A gearmotor hangs on its axle and is kept from turning by an arm with a rubber bush. Your part anchors one end of that bush's bolt to the frame.

The bolt is M16, class 8.8. It clamps the bush's steel core, 30 mm in diameter and 62 mm long, against your part's face, and reaches 17.6 mm past that face. Its axis lies 57 mm below the underside of a frame beam whose flange is 65 mm wide, and 2.5 mm off the flange's middle, toward its free edge; your part gets welded there. The beam is a cold-formed channel of 8 mm steel, so the flange's other edge is rounded, with a radius of 18 mm. The far end of the bolt has its own support, but count on this one taking the full 3.8 kN, reversing, in any direction square to the bolt, at the middle of the core. One fitter, working from below, must be able to tighten the bolt with a single spanner. Two per cart makes 120 a year.

With a single spanner, the lug itself has to be the nut. A 20 mm plate holds the bolt's whole 17.6 mm of thread, 1.1 times its diameter, and nothing sticks out at the back. I use S355 for the thread's strength, cut by laser. The M16 is tapped after welding, so that heat does not distort it.

The shape is a 50 mm wide strip with a round end about the bolt. The width leaves 5 mm of flange at the free edge and 10 at the rounded one for the weld, and 17 mm of steel around the thread. Over the rounding, the strip's last 8 mm stand up to 1.9 mm clear of the beam, and the weld must fill that gap.

A sideways pull, in the plate's plane, makes 3.8 kN x 57 mm = 0.22 kN m at the weld. The 50 x 20 section has a modulus of 8,300 mm³ that way, so it sees 26 MPa. If the far support takes nothing, the pull also acts 41 mm from the middle of the plate and twists it, with up to 36 MPa of shear. An upright pull is worse for the weld. With the same lever, it bends the plate across its thickness: 3.8 kN x 41 mm = 0.16 kN m on 3,300 mm³, or 47 MPa, and 4 more from the pull itself. A slanting pull combines the two bendings, up to 57 MPa at a corner of the section, where the twist adds no shear.

Reversing, that is a swing of 114 MPa, too much to leave to a plain fillet. The lug's top edge must be ground to a V from both faces, which is not drawn, and welded through. The beam's flange, only 8 mm thick, can't take the upright pull alone: half of the 0.16 kN m on each side of the lug bends a 50 mm strip of it to about 150 MPa. So the beam needs a 20 mm rib inside, in line with the lug, welded through to this flange in the same way, and also welded to the web and the upper flange. Such a joint, good for two million swings of 71 MPa, bears about 480,000 of these: 13 years at a hundred full pulls a day.

CAD program (CadQuery, mm):

```python
"""Torque lug. The origin lies on the bolt's axis, in the face that the core is clamped against; Y points up to the beam."""

import cadquery as cq

DECK_Z = 470
PLATE_T = 8
TOP = DECK_Z - PLATE_T
BEAM_H = 160
SOFFIT = TOP - BEAM_H
WHEEL_D = 300
AXLE_Z = WHEEL_D / 2
ARM_EYE = (-175, 95)
LUG_W = 50
LUG_T = 20
hole = 16
t = LUG_T

lug = (
    cq.Workplane("XY")
    .moveTo(-LUG_W / 2, 0)
    .threePointArc((0, -LUG_W / 2), (LUG_W / 2, 0))
    .lineTo(LUG_W / 2, SOFFIT - AXLE_Z - ARM_EYE[1])
    .lineTo(-LUG_W / 2, SOFFIT - AXLE_Z - ARM_EYE[1])
    .close()
    .moveTo(0, 0)
    .circle(hole / 2)
    .extrude(t)
)

result = lug
```
